The last part of a 210 kg robot, to which users bolt their grippers. Distances are forward from the output face of the last reducer, angles from one common mark.
- Reducer: an output face 119.84 mm across; on it a round boss of 59.96 mm, 4 high; twelve M8 threads on a 98 mm circle from 15°; two slots for 8 mm dowels at 49 mm radius, at 0 and 150°.
- Tool side to ISO 9409-1-125: eleven M10 on a 125 mm circle, every 30° except at 0°, where a 10 H7 locating hole sits. The centring bore is 80 mm, at least 6 deep.
- A steel pin with an 8 mm shank, 6 long, goes into the rim at 90°, 7 mm ahead of the reducer. It marks the joint's zero, so the flange must fit in one position only.
- Load: 2060 N, 240 mm ahead of the tool face and 270 mm off axis; peak torque 1900 N m.
- Tools are changed often.
- 300 a year.

Two bolt circles have to share one thin disc, and its threads must outlast many tool changes. So it is 42CrMo4, not aluminium. It is turned with both pilots, and its holes are made on the mill.

The disc is 160 mm across and 18 thick. That gives the M10 a full 18 mm of thread right through. But nothing in the disc stops a longer screw: these holes begin 57.5 mm from the axis, and the reducer's face behind them reaches out to 59.9. A screw that strikes it feels tight and leaves the gripper loose. So the rim is laser-marked "M10: 17 mm deep at most", in letters 5 mm high at 270°, across from the zero pin. That keeps a screw 1 mm clear of the reducer, if the user heeds it; the robot's manual must say the same. The M8 heads sit in 14 mm counterbores, 9 deep, below the tool face. They stand 15° off the tool's threads, so the two rows pass between each other.

Behind, a recess of 60 mm, 4.5 deep, centres the disc on the reducer's boss. In front, the 80 mm bore is 6 deep, and 7.5 mm of metal remains between the two.

The twelve screws, at 30 kN each, hold 12 × 30 × 0.15 × 0.049 = 2.6 kN m by friction against the peak of 1.9. Two dowels at 0 and 150° aren't opposite each other, so the flange fits in one position only. The zero pin has a reamed hole in the rim.

The part in build123d (millimetres):

```python
"""Tool flange."""

import math
from typing import NamedTuple
from build123d import *

FLANGE_OUT = 215
PITCH = {3: 0.5, 4: 0.7, 5: 0.8, 6: 1, 8: 1.25, 10: 1.5, 12: 1.75, 16: 2, 20: 2.5}
CLEARANCE = {3: 3.4, 4: 4.5, 5: 5.5, 6: 6.6, 8: 9, 10: 11, 12: 13.5, 16: 17.5}
LEAD_IN = 0.8
DOWEL = 8
NOTCH_SHANK = 6
A6_NOTCH = 7
RING = 478
BARREL = 186
TOOL_FLANGE, TOOL_CIRCLE, TOOL_CENTRE, A6_FACE = 160, 125, 80, 197  # ISO 9409-1-125


class Reducer(NamedTuple):
    """A bought cycloidal reducer."""

    ratio: int
    kg: float
    output: float
    bearing: tuple  # bore, section
    front: float  # z at which the case begins
    case: list  # diameter, up to z
    case_screws: tuple  # circle, count, size, first angle, places left out
    output_screws: tuple
    bore: list  # of the carrier: diameter, from z
    gear: tuple  # on the input, in its room in the carrier: diameter, from z, to z
    pilot: float = 0


REDUCER = {
    "A1": Reducer(65, 108, 360, (344, 26), 36, [(RING, 124), (412, 131)], (444, 18, 12, 10, (8, 9)), (300, 18, 16, 0, ()), [(102, 0), (142, 18)], (170, 40, 52)),
    "A2": Reducer(265, 62, 236, (224, 18), 15, [(330, 140)], (290, 28, 16, 6.43, (3, 10, 17, 24)), (196, 18, 16, 0, ()), [(32, 36), (50, 108)], (56, 42, 54)),
    "A3": Reducer(250, 40, 206, (196, 16), 15, [(256, 56), (310, 80), (256, 125)], (284, 18, 12, 0, ()), (164, 16, 16, 0, ()), [(32, 36), (50, 108)], (56, 42, 54)),
    "A4": Reducer(61, 12, 170, (160, 12), 7, [(200, 36), (236, 66), (196, 70)], (220, 12, 10, 15, ()), (142, 12, 10, 15, ()), [(44, 0), (82, 14)], (100, 26, 36)),
    "A5": Reducer(68, 9, 136, (128, 11), 5, [(164, 43), (198, 60), (164, 63)], (182, 12, 8, 15, ()), (104, 9, 10, 180, (0,)), [(52, -4), (32, 10)], (48, 30, 40), 72),
    "A6": Reducer(129, 6.5, 120, (112, 9), 5, [(148, 15), (BARREL, 37), (148, 54)], (166, 12, 8, 0, (3, 9)), (98, 12, 8, 15, ()), [(22, 12)], (38, 20, 28), 60),
}
X = Vector(1, 0, 0)
Z = Vector(0, 0, 1)


def facing(origin, way, x=None):
    """A plane at origin that looks along way. Its x is the frame's x, or z if it looks along x."""
    return Plane(tuple(origin), x or (Z if abs(Vector(way).X) > 0.999 else X), way)


def polar(r, angle):
    return r * math.cos(math.radians(angle)), r * math.sin(math.radians(angle))


def circle_of(pcd, count, start=0.0, skip=()):
    return [polar(pcd / 2, start + 360 * k / count) for k in range(count) if k not in skip]


def bolt_circle(screws):
    return circle_of(screws[0], screws[1], *screws[3:])


def outline(points, radius=0):
    """A face through corners, rounded by radius."""
    turn = sum(a[0] * b[1] - a[1] * b[0] for a, b in zip(points, [*points[1:], points[0]]))
    with BuildSketch(mode=Mode.PRIVATE) as sketch:
        Polygon(*(points if turn > 0 else points[::-1]), align=None)
        if radius:
            fillet(sketch.vertices(), radius)
    return sketch.face()


def rounded(length, width, radius):
    with BuildSketch(mode=Mode.PRIVATE) as sketch:
        SlotOverall(length, width) if 2 * radius == width else RectangleRounded(length, width, radius)
    return sketch.face()


def prism(plane, face, start, end):
    return Solid.extrude(plane.offset(start) * face, plane.z_dir * (end - start))


def spun(profile, plane=Plane.XY):
    """A solid of revolution about the plane's z, from corners (radius, z)."""
    return plane * Solid.revolve(Face(Wire.make_polygon([(r, 0, z) for r, z in profile])), 360, Axis.Z)


def stepped(start, *steps, edge=0.5):
    """Corners (radius, z) of a turned contour from steps (diameter, up to z). Its outer corners are chamfered by edge; a negative edge makes it a bore."""
    corners, radii = [], [d / 2 for d, _ in steps]
    for k, (r, z0, z1) in enumerate(zip(radii, [start, *(z for _, z in steps)], (z for _, z in steps))):
        for z, other, way in ((z0, k - 1, 1), (z1, k + 1, -1)):
            drop = (r - radii[other]) * math.copysign(1, edge) if 0 <= other < len(radii) else 9
            c = min(abs(edge), max(drop, 0) / 3)
            corners += [(r - math.copysign(c, edge), z), (r, z + way * c)][::way] if c else [(r, z)]
    return corners


class Holes(NamedTuple):
    """Like holes in a plane that looks out of the metal."""

    kind: str  # drill, tap, ream; face and bore (flat bottom); seat (a bore to H7, with a lead-in)
    plane: Plane
    points: list
    d: float
    depth: float
    inside: float = 0  # a face or bore has no metal inside this diameter
    pitch: float = 0
    through: bool = False
    spare: float = 3  # a blind thread is drilled so many pitches deeper

    @property
    def core(self):
        """The drill that goes first, and how deep its full diameter goes."""
        if self.kind == "tap":
            return round(self.d - self.pitch + 0.01, 1), self.depth + (1 if self.through else self.spare * self.pitch)
        if self.kind == "ream":
            return round(self.d - (0.3 if self.d < 13 else 0.5), 1), self.depth + 2
        return self.d, self.depth


def drilled(plane, points, d, depth):
    return Holes("drill", plane, points, d, depth)


def tapped(plane, points, d, depth, pitch=0, through=False):
    return Holes("tap", plane, points, d, depth, pitch=pitch or PITCH[d], through=through)


def reamed(plane, points, d, depth):
    return Holes("ream", plane, points, d, depth)


def bored(plane, d, depth, inside=0, points=((0, 0),)):
    return Holes("bore", plane, list(points), d, depth, inside)


class Recess(NamedTuple):
    """A milled pocket with round corners; its length runs along the plane's x."""

    plane: Plane
    length: float
    width: float
    radius: float
    depth: float


def places(holes, lift=0.0, frame=Location()):
    return [frame * holes.plane.location * Pos(u, v, lift) for u, v in holes.points]


def sink(*groups):
    """Cuts holes and recesses into the part that is being built."""
    tools = []
    for h in groups:
        if isinstance(h, Recess):
            tools.append(prism(h.plane, rounded(h.length, h.width, h.radius), 0.5, -h.depth))
            continue
        r, (core, deep) = h.d / 2, h.core
        if h.kind in ("drill", "tap", "ream"):
            step = [(r, -h.depth), (core / 2, -h.depth)] if core != h.d else []
            profile = [(r, 0), *step, (core / 2, -deep), (0, -deep - core / 2 * math.tan(math.radians(20)))]
        else:
            profile = [*([(r + LEAD_IN, 0), (r, -LEAD_IN)] if h.kind == "seat" else [(r, 0)]), (r, -h.depth), (0, -h.depth)]
        tool = spun([(0, 0.5), (profile[0][0], 0.5), *profile])
        tools += [place * tool for place in places(h)]
    add(tools, mode=Mode.SUBTRACT)


def level(z, way=1, x=0, y=0):
    return facing((x, y, z), Z * way)


def radial(r, angle, z):
    return Plane((*polar(r, angle), z), Z, (*polar(1, angle), 0))


def notch_hole(plane):
    return reamed(plane, [(0, 0)], DOWEL, NOTCH_SHANK + 1)


A6_DOWELS = [polar(REDUCER["A6"].output_screws[0] / 2, angle) for angle in (0, 150)]  # unevenly, so that the flange fits in one position only
FLANGE_THICK = FLANGE_OUT - A6_FACE
FLANGE_SHAPE = [(0, 4.5), (REDUCER["A6"].pilot / 2, 4.5), (REDUCER["A6"].pilot / 2, 0.5), (REDUCER["A6"].pilot / 2 + 0.5, 0)], [(0, FLANGE_THICK - 6), (TOOL_CENTRE / 2, FLANGE_THICK - 6), (TOOL_CENTRE / 2, FLANGE_THICK - 0.5), (TOOL_CENTRE / 2 + 0.5, FLANGE_THICK)]
FLANGE_RIM = stepped(0, (TOOL_FLANGE - 0.02, FLANGE_THICK), edge=1)  # laser-marked at 270 degrees, 5 high: "M10: 17 mm deep at most"


def flange_cuts():
    """The tool's face is that of ISO 9409-1-125, with eleven M10 and a locating hole of 10 H7."""
    face, screws = level(FLANGE_THICK), bolt_circle(REDUCER["A6"].output_screws)
    return {"counterbores": bored(face, 14, 9, points=screws), "screws": drilled(face, screws, CLEARANCE[8], FLANGE_THICK + 1),
            "tool screws": tapped(face, circle_of(TOOL_CIRCLE, 12, skip=(0,)), 10, FLANGE_THICK, through=True), "locating hole": reamed(face, [(TOOL_CIRCLE / 2, 0)], 10, 12),
            "dowels": reamed(face, A6_DOWELS, DOWEL, FLANGE_THICK + 1), "notch": notch_hole(radial(TOOL_FLANGE / 2, 90, A6_NOTCH))}


with BuildPart() as flange:
    revolve(Plane.XZ * outline([*FLANGE_SHAPE[0], *FLANGE_RIM, *FLANGE_SHAPE[1][::-1]]), Axis.Z)
    sink(*flange_cuts().values())

result = flange.part
```
